- Ties the two arms of an idler wheel's fork to the square slider that tensions a rubber track.
- Datum: the slider's axis, in the plane of the arms' front ends.
- Arms: 8 mm plates, 80 mm apart inside, reaching from 21 mm below the axis to 25 mm above it.
- Slider: 40 mm square, running forward from the datum.
- The slider's guide, a 50 mm square tube with 4.5 mm walls, stops the fork by its mouth when the track is let off.
- The idler's rim comes to 21 mm behind the datum plane.
- A beam plate lies 25 mm below the axis, and the fork passes over it.
- Load when the track slips: about 7 kN forward and 4.3 kN downward at the idler's axle, 91 mm behind the datum and 11 mm above it, half on each arm.
- Mud. Make 600 a year.

The bridge is a short beam: the arms push its ends forward and the slider holds back its middle. Each arm brings 3.5 kN, 24 mm outside the slider's edge, which is 84 N m, or 70 MPa in a plate 50 mm high and 12 mm thick. The downward load also twists each side with about 150 N m, and together they reach about 150 MPa. S235 stands that, with little in hand for shocks. The plate leaves 9 mm to the idler's rim.

It is a plain rectangle of S235, laser-cut, 80 mm wide to fit between the arms and set their distance. It reaches from 23 mm below the axis to 27 mm above, so it stands 2 mm proud of the arms at both edges and gives the welds a ledge. Below, 2 mm remain to the beam plate.

Its flat front face takes the slider's end and, around it, meets the guide's mouth as the stop. The guide's walls pass 0.5 mm from the slider, so a fillet weld around the slider would strike the mouth first: the slider's end must be bevelled 6 mm all round, and its weld ground flush with its sides.

CAD program (CadQuery, mm):

```python
"""Fork bridge. The origin is the brief's datum; y runs up and z rearward, from the front face at z = 0."""

import cadquery as cq

FORK_GAP = 80
BRIDGE_T = 12

result = (
    cq.Workplane("XY")
    .center(0, (-23 + 27) / 2)
    .rect(FORK_GAP, 27 + 23)
    .extrude(BRIDGE_T)
)
```
